Design the shelf that carries an air filter over a coating chamber. The filter is 610 × 610 × 69 mm, weighs 4.3 kg and seals on a 20 mm land round its underside; up to 160 Pa presses down on it. From the filter's centre, the shelf lies on a frame that is open within x ±330 and y ±325, and closes the top from x −355, where another shelf begins, to x 380 and y ±375. M8 frame bolts pass at x ±240, y ±345. Eight M6 clamp screws stand 308.2 out on the four sides, at ±170 along each. Below hang a lamp (M5 at x ±135) and an airflow switch (x −263 and −207), all at y −312; a 16 mm grommet sits at x −317.5, y −293. Stiffening bars are welded on underneath, 290 from the centre. We build five a year.

Filter and pressure add up to 42 + 52 = 94 N, spread round the opening. A flat 2 mm sheet of 304 is enough: with 45 mm of overhang from the frame, that load bends it to about 3 MPa. The clamps press harder locally, which is what the welded bars are for.

The sheet is 735 × 750 mm, laser cut in one go with every hole, and has no bends. Its window is 570 mm square, so the filter's 20 mm land lies wholly on metal.

Frame bolts get 12 mm holes, because a welded frame is never quite true. Clamps, lamp and switch get holes for pressed-in nuts, 8.7 mm for M6 and 6.4 mm for M5, so no screw needs a spanner behind the sheet.

The model, in CadQuery:

```python
"""Right shelf."""

import cadquery as cq

WIDTH = 1930
DEPTH = 750
BAY, SPLIT = 310, 1170  # the seams beside the blank bay and between the chambers
MODULES = ((BAY, SPLIT), (SPLIT, WIDTH))
MIDDLES = tuple((a + b) / 2 for a, b in MODULES)
MID_Y = DEPTH / 2
DECK_T = 2
BOLT_Y = 30  # the bolts between base, chamber frame and canopy; both frames are drilled from one template after welding
BOLT_YS = (BOLT_Y, DEPTH - BOLT_Y)
BOLT_INSET = 140
BOLT_XS = tuple(x for a, b in MODULES for x in (a + BOLT_INSET, b - BOLT_INSET))
FILTER = 610
FILTER_WINDOW = 570
CLAMP_OUT, CLAMP_PITCH = FILTER / 2 + 3.2, 340  # two on each side; the screws locate the filter
LAMP_Y = 63
LAMP_PITCH = 270
FLOW_X = 235
FLOW_PITCH = 56
GROMMET_HOLE = 16
GROMMET_INSET = 62.5
GROMMET_Y = 82
POST = 50
LOOSE = {6: 9, 8: 12}  # in sheet that lies on a welded frame
CLINCH_HOLE = {5: 6.4, 6: 8.7}

HANDS = (1, -1)  # left and right shelf: grommet and airflow switch are mirrored


def frame_bolts(module):
    return [(x, y) for x in BOLT_XS[2 * module:2 * module + 2] for y in BOLT_YS]


GROMMETS = [(SPLIT - hand * GROMMET_INSET, GROMMET_Y) for hand in HANDS]
FILTER_CLAMPS = [
    point
    for out in (-CLAMP_OUT, CLAMP_OUT)
    for along in (-CLAMP_PITCH / 2, CLAMP_PITCH / 2)
    for point in ((out, along), (along, out))
]
SHELF_XS = ((BAY, SPLIT + POST / 2), (SPLIT + POST / 2, WIDTH))  # they meet on the partition's rail
LAMP_SCREWS = [(side * LAMP_PITCH / 2, LAMP_Y - MID_Y) for side in (-1, 1)]
FLOW_SCREWS = [[(hand * FLOW_X + side * FLOW_PITCH / 2, LAMP_Y - MID_Y) for side in (-1, 1)] for hand in HANDS]
module = 1

(x0, x1), middle = SHELF_XS[module], MIDDLES[module]
window = cq.Workplane("XY").box(FILTER_WINDOW, FILTER_WINDOW, 4 * DECK_T).edges("|Z").fillet(5)
shelf = (
    cq.Workplane("XY", origin=(x0 - middle, 0, 0))
    .box(x1 - x0, DEPTH, DECK_T, centered=(False, True, False))
    .cut(window)
    .faces(">Z")
    .workplane(origin=(0, 0, 0))
    .pushPoints([(x - middle, y - MID_Y) for x, y in frame_bolts(module)])
    .hole(LOOSE[8])
    .pushPoints(FILTER_CLAMPS)
    .hole(CLINCH_HOLE[6])
    .pushPoints(LAMP_SCREWS + FLOW_SCREWS[module])
    .hole(CLINCH_HOLE[5])
    .pushPoints([(GROMMETS[module][0] - middle, GROMMET_Y - MID_Y)])
    .hole(GROMMET_HOLE)
)

result = shelf
```
